One pump drives a pool robot both ways, and this piece turns above it to send 1.5 l/s of swirling water into either of two opposite passages. From the pump's axis and the ribs that the piece rests on, the pump's wall is 31 mm in radius and ends at 4.7 mm; the chamber above is R35, its ceiling at 35.2 mm, with a hanging spigot 7 mm thick that tapers to 6.4 mm and a pointed tip at 5.2 mm, and the passages are 33 mm wide from 7.7 to 31.5 mm. Turning counterclockwise, it must lift a cam and keep it up until a stop, 12 mm past the line square to the passages, 53 mm or more out (screw heads start at 65.6 mm) and 1.7 mm up, holds it each half turn; that cam can also push the caught part 23 mm down, after which it must spring back, at rest it may hang down to −13 mm outside the ribs, which reach out to 34.7 mm, and we need 50,000 a year.

It has to slide and spring under water, which acetal does, though the pool's chlorine slowly attacks it. It is injection moulded, with one slide for the mouth.

A long hub turns on the spigot with about 0.3 mm of clearance, and the skirt overlaps the pump's wall. Four vanes inside catch the swirl, and three paddles outside brake the turn. The mouth is 46 mm wide: held at the stop, the hood stands about 10° past centre, which shifts the mouth by 6 mm, and it still covers the 33 mm passage.

A 3 mm pin reaches out to 64.5 mm to meet cam and stop. Behind it, a tooth over 15° of arc keeps the cam lifted. The pin stands on a leaf that curves round the hood, 3 mm thick and 7 to 12 mm wide. Pushed 23 mm down, it both bends and twists, so its life has to be tested, in chlorinated water. Its free arc is 75°, or 60 mm. By a hand sum for a straight leaf of this taper, its root strains by 1.34 × 3 × 23 / 60² = 2.6%, and by about 2.7% with the twist, where acetal bears about 3% time after time. An arc of 43°, or 34 mm, would strain by 8%. The root stands on the strip of skirt under the mouth, only 7 mm high, which twists too, so look for cracks there as well. Pushed right down, the leaf comes close to the pump's screw heads, so test it in place. The pin sags by about 1.3 mm under each newton, so try that it still lifts the cam.

The part in FreeCAD (millimetres):

```python
"""Diverter hood. The ribs that it rests on end at Z = 125.3, and it is drawn 0.2 above them."""

import math

import FreeCAD as App
import Part
from FreeCAD import Vector

PIVOT_Z = 127
PALLET_Y = 53
HOOD_R, HOOD_Z, HOOD_MOUTH, HOOD_PIN_R, HOOD_PIN_D = 34.4, (125.5, 159.3), 46, 64.5, 3
HOOD_TOOTH = 15
HOOD_ARM_R, HOOD_ARM_W, HOOD_ARM_ARC = 45.5, (7, 12), (85, 160, 187)  # the leaf that carries the pin: middle radius, widths at tip and root, bearings of its tip and of its root's two edges; its length keeps the root's strain under 3%
SPIGOT_D = 7
SPIGOT_TIP_Z = 130.5
HOOD_LIFT = 0.4
VANES, VANE_R, VANE_Z = (-70, 0, 70, 180), 16, 131.5
PADDLES, PADDLE_R, PADDLE_Z = (210, 270, 330), (35.6, 52), 113.5
DUCT_Z = 130
THIN_ROUND = 1.2
RIB_ROUND = 0.75
ORIGIN, X_AXIS, Z_AXIS = Vector(0, 0, 0), Vector(1, 0, 0), Vector(0, 0, 1)


def slope(degrees):
    return math.tan(math.radians(degrees))


def polar(r, degrees):
    return Vector(r * math.cos(math.radians(degrees)), r * math.sin(math.radians(degrees)), 0)


def frame(x, y, z0, z1, r):
    """A rectangle with round corners, from -y to y and from z0 to z1, in the upright plane at x."""
    k = r * (1 - math.sqrt(0.5))
    a, b = Vector(x, -y + r, z0), Vector(x, y - r, z0)
    c, d = Vector(x, y, z0 + r), Vector(x, y, z1 - r)
    e, f = Vector(x, y - r, z1), Vector(x, -y + r, z1)
    g, h = Vector(x, -y, z1 - r), Vector(x, -y, z0 + r)
    curves = [
        Part.LineSegment(a, b),
        Part.Arc(b, Vector(x, y - k, z0 + k), c),
        Part.LineSegment(c, d),
        Part.Arc(d, Vector(x, y - k, z1 - k), e),
        Part.LineSegment(e, f),
        Part.Arc(f, Vector(x, -y + k, z1 - k), g),
        Part.LineSegment(g, h),
        Part.Arc(h, Vector(x, -y + k, z0 + k), a),
    ]
    return Part.Wire([curve.toShape() for curve in curves])


def block(x0, x1, y, z0, z1, draft=1.0):
    """A block from -y to y that has these sizes at z0 and narrows toward z1."""
    h = abs(z1 - z0)
    d = h * slope(draft)
    wedge = Part.makeWedge(x0, 0, -y, -y + d, x0 + d, x1, h, y, y - d, x1 - d)
    wedge.rotate(ORIGIN, X_AXIS, 90 if z1 > z0 else -90)
    wedge.translate(Vector(0, 0, z0))
    return wedge


def peg(d, z0, z1, draft=0.75):
    """A round peg of diameter d at z0 that narrows toward z1."""
    h = abs(z1 - z0)
    return Part.makeCone(d / 2, d / 2 - h * slope(draft), h, Vector(0, 0, z0), Vector(0, 0, 1 if z1 > z0 else -1))


def turned(*profile, angle=360):
    """The profile (radius, height) revolved about Z."""
    points = [Vector(r, 0, z) for r, z in profile]
    return Part.Face(Part.makePolygon(points + points[:1])).revolve(ORIGIN, Z_AXIS, angle)


def mouth(d, z, size=0.4):
    """The lead-in of a hole that opens at z and runs down."""
    return peg(d + 2 * size + 0.2, z + 0.1, z - size - 0.3, 45)


def tangent_arc(start, tangent, end):
    chord = end - start
    side = Vector(-chord.y, chord.x, 0)
    if side.dot(tangent) < 0:
        side = side * -1
    middle = (start + end) * 0.5 + side * (0.5 * math.tan(tangent.getAngle(chord) / 2))
    return Part.Arc(start, middle, end)


def edges_at(part, where):
    """The part's edges whose centres lie where the test says."""
    return [edge for edge in part.Edges if where(edge.CenterOfMass)]


def off_axis(p):
    """How far a point lies from the Z axis."""
    return math.hypot(p.x, p.y)


def hood_room():
    top = HOOD_Z[1] - 2.3
    room = peg(2 * HOOD_R - 4.6, HOOD_Z[0], top, draft=0.65)
    return room.makeFillet(THIN_ROUND, edges_at(room, lambda p: p.z > top - 0.01))


def hood_mouth():
    x0, x1, y, r = -HOOD_R - 6, -18, HOOD_MOUTH / 2 + 0.3, 3
    z0, z1 = DUCT_Z + 2.5, HOOD_Z[1] - 2.3 - THIN_ROUND
    d = (x1 - x0) * slope(0.8)
    return Part.makeLoft([frame(x0, y, z0, z1, r), frame(x1, y - d, z0 + d, z1 - d, r - d)], True, True)


def hood_arm():
    """A tapered leaf that curves round the hood to the pin. It springs down when the cam or the stop pushes on the pin from above."""
    (tip, root), (start, end, foot), r, neck = HOOD_ARM_W, HOOD_ARM_ARC, HOOD_R - 1, PALLET_Y - 1
    edges = []
    for s, bearing in ((1, foot), (-1, end)):
        points = [polar(HOOD_ARM_R + s * w / 2, a) for w, a in ((tip, start), ((tip + root) / 2, (start + end) / 2), (root, end))]
        bow = Part.Arc(*points).toShape()
        tangent = Z_AXIS.cross(points[2] - bow.Curve.Center)
        edges.append((points[0], bow, tangent_arc(points[2], tangent, polar(r, bearing)).toShape()))
    (outer_tip, outer_bow, outer_root), (inner_tip, inner_bow, inner_root) = edges
    outline = Part.Wire([
        outer_bow,
        outer_root,
        Part.LineSegment(polar(r, foot), polar(r, end)).toShape(),
        inner_root,
        inner_bow,
        Part.LineSegment(inner_tip, outer_tip).toShape(),
    ])
    up = Vector(0, 0, HOOD_PIN_D)
    leaf = Part.Face(outline).extrude(up)
    stem = Part.makePolygon([Vector(-2, HOOD_ARM_R, 0), Vector(2, HOOD_ARM_R, 0), Vector(1.6, neck, 0), Vector(-1.6, neck, 0), Vector(-2, HOOD_ARM_R, 0)])
    arm = leaf.fuse(Part.Face(stem).extrude(up)).removeSplitter()
    arm = arm.makeFillet(THIN_ROUND, edges_at(arm, lambda p: abs(p.z - HOOD_PIN_D / 2) < 0.01 and abs(p.x) < 2 and p.y < neck - 1))
    arm.translate(Vector(0, 0, HOOD_Z[0]))
    return arm


def make_hood():
    """Its mouth faces -X and its pin +Y. The swirl drags its vanes round; the paddles brake it, and its arm springs as the pin lands."""
    (z0, z1), (r0, r1), floor = HOOD_Z, PADDLE_R, SPIGOT_TIP_Z - HOOD_LIFT
    ceiling = z1 - 2.3
    paddle = block(HOOD_R - 2, r1, 1.3, z0, z0 + HOOD_PIN_D).fuse(block(r0, r1, 1.3, z0, PADDLE_Z)).removeSplitter()
    hood = peg(2 * HOOD_R, z0, z1, draft=0.65)
    hood = hood.makeFillet(1.5, edges_at(hood, lambda p: p.z > z1 - 0.01))
    for angle in PADDLES:
        hood = hood.fuse(paddle.rotated(ORIGIN, Z_AXIS, angle))
    hood = hood.fuse(hood_arm())
    hood = hood.fuse(Part.makeCylinder((HOOD_PIN_D - 0.05) / 2, HOOD_PIN_R - 50, Vector(0, 50, PIVOT_Z), Vector(0, 1, 0)))
    tooth = [(HOOD_PIN_R - 8.5, z0 + 0.3), (HOOD_PIN_R - 0.3, z0 + 0.3), (HOOD_PIN_R - 0.3, z0 + HOOD_PIN_D - 0.3), (HOOD_PIN_R - 8.5, z0 + HOOD_PIN_D - 0.3)]
    hood = hood.fuse(turned(*tooth, angle=HOOD_TOOTH).rotated(ORIGIN, Z_AXIS, 90 - HOOD_TOOTH)).removeSplitter()

    room = hood_room()
    for angle in VANES:
        room = room.cut(block(VANE_R, HOOD_R, 1.1, z1, VANE_Z, 0.6).rotated(ORIGIN, Z_AXIS, angle))
    room = room.cut(peg(SPIGOT_D + 4.6, z1, floor - 2.2, draft=0.65))
    hood = hood.cut(room)
    hood = hood.cut(hood_mouth().cut(hood_room()))
    hood = hood.cut(peg(SPIGOT_D + 0.3, z1, floor, draft=0.55))
    hood = hood.cut(mouth(SPIGOT_D + 0.3, z1))

    def beside_vane(p):
        for angle in VANES[:3]:
            q = App.Rotation(Z_AXIS, -angle).multVec(p)
            if abs(q.y) < 1.2 and VANE_R - 0.5 < q.x < HOOD_R - 1.5 and VANE_Z + 2 < p.z < ceiling + 0.01:
                return q.x > VANE_R + 1 or p.z > ceiling - 0.01
        return False

    hood = hood.makeFillet(THIN_ROUND, edges_at(hood, lambda p: off_axis(p) < 1 and min(abs(p.z - ceiling), abs(p.z - floor)) < 0.01))  # in and round the hub
    hood = hood.makeFillet(RIB_ROUND, edges_at(hood, beside_vane))  # along the vanes
    hood = hood.makeFillet(THIN_ROUND, edges_at(hood, lambda p: abs(off_axis(p) - HOOD_R) < 0.5 and z0 + 1 < p.z < z0 + 2 and p.y < 0))  # beside the arms
    hood = hood.makeFillet(RIB_ROUND, edges_at(hood, lambda p: abs(p.z - z0 - HOOD_PIN_D) < 0.01 and abs(off_axis(p) - HOOD_R) < 0.5 and p.y > 0))  # over the leaf's root
    return hood


result = make_hood()
Part.show(result)
```
